- The part: the spindle of a drone's outer-rotor motor, joining bell and propeller to the bearings. Heights are in mm from the underside of the motor's foot.
- Bearings: bore 4, from 1.5 to 5.5 and from 10 to 14. Their inner rings are 5.6 across and a light fit on the shaft.
- Bell cap: aluminium, bore 5.5, from 16 to 19.5. It must not slip or tilt.
- Propeller and nut: the hub is 7 thick with a 5.1 bore and sits on the cap; an M5 x 0.8 lock nut 6.5 high holds it.
- Lower end: an M2 x 4 screw holds a 0.5 washer against the lower inner ring, with a 1 mm thick O-ring under the washer to take up end play.
- Duty: 25 N of upward thrust, 21,500 rpm, 0.31 N m between cap and propeller.
- Needed: 8,000 a year.

The bearing rings are only a light fit and may creep, so the journal must be hard and true. I turn the shaft from 420 stainless, harden it and grind it to 4 mm. Where the journal meets the step at 14 mm, a grinding wheel cannot leave a sharp corner: the wheel's worn edge leaves a radius there, and the upper inner ring, whose own corner may be as small as 0.1 mm, would ride on it and not seat on the step. So I turn a relief groove right under the step, 0.5 mm wide and 0.1 mm deep, so 3.8 mm across. The ring keeps 3.5 of its 4 mm on the ground journal.

Above the upper bearing a short step of 5.4 mm bears on the inner ring. It is smaller than the ring's 5.6 mm, so it cannot rub the shield. The 8 mm collar above it squares up the bell cap, whose bore is pressed onto a 5.53 mm seat, 0.03 mm over size. A taper leads from there to the 5 mm stud, which ends at 34 mm. Hub and nut take 13.5 of the 14.5 mm above the cap, so the nut's locking ring is fully engaged.

Thrust pulls the shaft upward, and the lower screw's head passes that through the O-ring to the washer. The shaft stops 0.8 mm below the washer, which squeezes the 1 mm O-ring by a set amount. The M2 hole is threaded 5 mm deep for the 4 mm screw.

CAD program (CadQuery, mm):

```python
"""Motor shaft."""

import cadquery as cq

TUBE_TOP = 14
CAP_UNDER = 16
SEAT_Z = 19.5
CAP_BORE = 5.5
JOURNAL_D, SHAFT_Z, STEP_D, COLLAR_D, COLLAR_Z, HUB_SEAT_D = 4, 0.2, 5.4, 8, 14.8, CAP_BORE + 0.03
STUD_D = 5
SHAFT_TOP = 34
END_THREAD = 5
END_DRILLED = 6.5
LEAD_IN = 0.3
GROOVE_W, GROOVE_DEPTH = 0.5, 0.1  # relief for the grinding wheel, right under the step

j, seat, stud, c = JOURNAL_D / 2, HUB_SEAT_D / 2, STUD_D / 2, LEAD_IN
result = (
    cq.Workplane("XZ")
    .polyline([
        (0, SHAFT_Z + END_DRILLED + 0.5), (0.8, SHAFT_Z + END_DRILLED), (0.8, SHAFT_Z + END_THREAD), (1, SHAFT_Z + END_THREAD), (1, SHAFT_Z),  # M2
        (j - c, SHAFT_Z), (j, SHAFT_Z + c), (j, TUBE_TOP - GROOVE_W), (j - GROOVE_DEPTH, TUBE_TOP - GROOVE_W), (j - GROOVE_DEPTH, TUBE_TOP),
        (STEP_D / 2, TUBE_TOP), (STEP_D / 2, COLLAR_Z), (COLLAR_D / 2, COLLAR_Z),
        (COLLAR_D / 2, CAP_UNDER), (seat, CAP_UNDER), (seat, SEAT_Z - 0.7), (stud, SEAT_Z - 0.2), (stud, SHAFT_TOP - 0.6), (stud - 0.6, SHAFT_TOP),
        (0, SHAFT_TOP),
    ])
    .close()
    .revolve(360, (0, 0, 0), (0, 1, 0))
)
```
